Four sockets inside a motor's rear housing need one holder, so that a harness can be plugged in from behind; 1,500 a year.

Seen from the rear, x is right and y up from the shaft axis; z = 0 is the mounting face, rearward positive. That face has M3 threads at x = ±10, y = 43, and a round boss of radius 36 mm standing 2 mm proud.

- Power socket, 31 × 10 × 20 mm: centred at x = -5.5, underside at y = 57, from z = -4.4 to -24.4. Two 4 mm clips point down, 18 mm apart, at z = -14.4.
- Three snap-in sockets, 10 × 7, 7 × 4.5 and 6 × 4 mm: anywhere within x 13 to 31, y 59 to 87, less two corners. A screw boss of radius 10.4 mm round x = 33, y = 56 takes the lower right one, and the housing's wall cuts off the upper right one from x = 31, y = 81 to x = 27, y = 87.
- Keep x -21 to 13, y 67 to 86 free for the harness, and leave a way forward for a 2.8 mm cable between the sockets.

The sockets suit panels of 1 to 2 mm. Plugging in pushes with 30 N. Up to 112 °C.

One sheet with one bend can hold all four, so the bracket is laser cut from S355, folded once, tumbled and zinc plated.

The foot lies on the mounting face with two 3.4 mm holes, and starts at y = 38 to clear the boss. A tongue 31 mm wide folds forward into a shelf, its top at y = 57, with two 4 mm holes for the power socket's clips. An upright ear beside it, from x = 13 to 30, has cut-outs 0.4 mm larger than the three small sockets. It stays right of the harness's way.

Between shelf and ear a 5.5 mm gap passes the cable and frees the end of the bend. Between that gap and the screw boss there is room for a neck only 6.5 mm wide, which sets the thickness. Pushing 30 N at the top socket, 29 mm up, bends it to 30 × 29 / (6.5 × 2² / 6) = 201 MPa at 2 mm. At 1.5 mm it would be 357 MPa, at the steel's yield point.

The model, in CadQuery:

```python
"""Connector bracket."""

import math
import cadquery as cq

CLEAR = {3: 3.4, 4: 4.5, 5: 5.5, 6: 6.6, 8: 9}
BRAKE_AT = 152
FIELD_L = 19
AIR_GAP = 0.2
ARMATURE_T = 7.6
DISC_T = 6
END_PLATE_T = 4.6
ARMATURE_AT = BRAKE_AT + FIELD_L + AIR_GAP
DISC_AT = ARMATURE_AT + ARMATURE_T
END_PLATE_AT = DISC_AT + DISC_T
CARRIER_AT = END_PLATE_AT + END_PLATE_T
CARRIER_T = 6
CARRIER_BOSS = 72
BRACKET_T, BRACKET_SCREWS, BRACKET_SHELF, SHELF_END = 2, [(-10, 43), (10, 43)], 55, 175
BRACKET_FOOT, BRACKET_TOP, CUT_OUT_PLAY = CARRIER_BOSS / 2 + 2, 86, 0.4
BRACKET_AT = CARRIER_AT + CARRIER_T


class Plug:
    def __init__(self, place, mouth, width, height, length, columns, rows, pitch, angle):
        self.place = place
        self.mouth = mouth  # its station, in mm behind the motor's front flange face (the bracket's z = 0 is at station BRACKET_AT); all face the rear
        self.width, self.height, self.length = width, height, length
        self.columns, self.rows, self.pitch = columns, rows, pitch
        self.angle = angle


POWER_PLUG = Plug((-5.5, 62), 191, 31, 10, 20, 4, 1, 7.5, 0)
EAR_MOUTH = BRACKET_AT + BRACKET_T + 4
SIGNAL_PLUG = Plug((20, 80.2), EAR_MOUTH, 10, 7, 14, 3, 2, 3, 0)
BRAKE_PLUG = Plug((17.5, 70.7), EAR_MOUTH, 7, 4.5, 14, 2, 1, 3, 90)
PTC_PLUG = Plug((24.7, 71.2), EAR_MOUTH, 6, 4, 14, 2, 1, 2.5, 90)
EAR_PLUGS = (SIGNAL_PLUG, BRAKE_PLUG, PTC_PLUG)
CLIP_HOLE = 4
CLIP_PITCH = 18


def rounded(corners):
    """The wire through corners (x, y, radius) that run anticlockwise."""
    arcs = []
    for before, (x, y, r), after in zip(corners[-1:] + corners[:-1], corners, corners[1:] + corners[:1]):
        corner = cq.Vector(x, y)
        a, b = (corner - cq.Vector(*before[:2])).normalized(), (cq.Vector(*after[:2]) - corner).normalized()
        reach = r * math.tan(a.getAngle(b) / 2)
        arcs.append((corner - a * reach, a, corner + b * reach))
    edges = []
    for (start, way, end), following in zip(arcs, arcs[1:] + arcs[:1]):
        if (end - start).Length > 1e-6:
            edges.append(cq.Edge.makeTangentArc(start, way, end))
        if (following[0] - end).Length > 1e-6:
            edges.append(cq.Edge.makeLine(end, following[0]))
    return cq.Wire.assembleEdges(edges)


SHELF_X = [POWER_PLUG.place[0] + side * POWER_PLUG.width / 2 for side in (-1, 1)]
CLIPS = [(POWER_PLUG.place[0] + side * CLIP_PITCH / 2, POWER_PLUG.mouth - POWER_PLUG.length / 2) for side in (-1, 1)]  # x and station
EAR_X, NECK_X, RELIEF_Y = 13, (15.5, 22), BRACKET_SHELF - 2 * BRACKET_T
BRACKET_EAR = [(NECK_X[1], 59, 4), (24, 63.5, 4), (30, 67.3, 2), (30, 77, 4), (27.2, BRACKET_TOP, 2), (EAR_X, BRACKET_TOP, 2), (EAR_X, 65.5, 1), (NECK_X[0], 64.5, 1)]


def bracket_outline(shelf_end):
    """Foot, ear and the shelf's tongue, which reaches to that y."""
    left, right = SHELF_X
    foot = [(left, BRACKET_FOOT + 9, 2), (-15, BRACKET_FOOT, 2), (15, BRACKET_FOOT, 2), (NECK_X[1], BRACKET_FOOT + 9, 2)]
    return foot + BRACKET_EAR + [(NECK_X[0], RELIEF_Y, 2), (right, RELIEF_Y, 2), (right, shelf_end, 0), (left, shelf_end, 0)]


t, shelf, end = BRACKET_T, BRACKET_SHELF, SHELF_END - BRACKET_AT
bracket = (
    cq.Workplane("XY")
    .add(rounded(bracket_outline(shelf - t)))
    .toPending()
    .extrude(t)
    .cut(cq.Workplane("XY").pushPoints(BRACKET_SCREWS).circle(CLEAR[3] / 2).extrude(t))
)
for plug in EAR_PLUGS:
    bracket = bracket.cut(
        cq.Workplane("XY", origin=(*plug.place, 0))
        .transformed(rotate=(0, 0, plug.angle))
        .rect(plug.width + CUT_OUT_PLAY, plug.height + CUT_OUT_PLAY)
        .extrude(t)
    )

# the shelf; its bend has a radius of one thickness
bracket = bracket.union(
    cq.Workplane("YZ")
    .workplane(offset=SHELF_X[0])
    .moveTo(shelf - t, 0)
    .radiusArc((shelf, -t), t)
    .lineTo(shelf, end)
    .lineTo(shelf + t, end)
    .lineTo(shelf + t, -t)
    .radiusArc((shelf - t, t), -2 * t)
    .close()
    .extrude(POWER_PLUG.width)
)
bracket = bracket.cut(
    cq.Workplane("XZ", origin=(0, shelf, 0))
    .pushPoints([(x, station - BRACKET_AT) for x, station in CLIPS])
    .circle(CLIP_HOLE / 2)
    .extrude(-t)
)

result = bracket
```
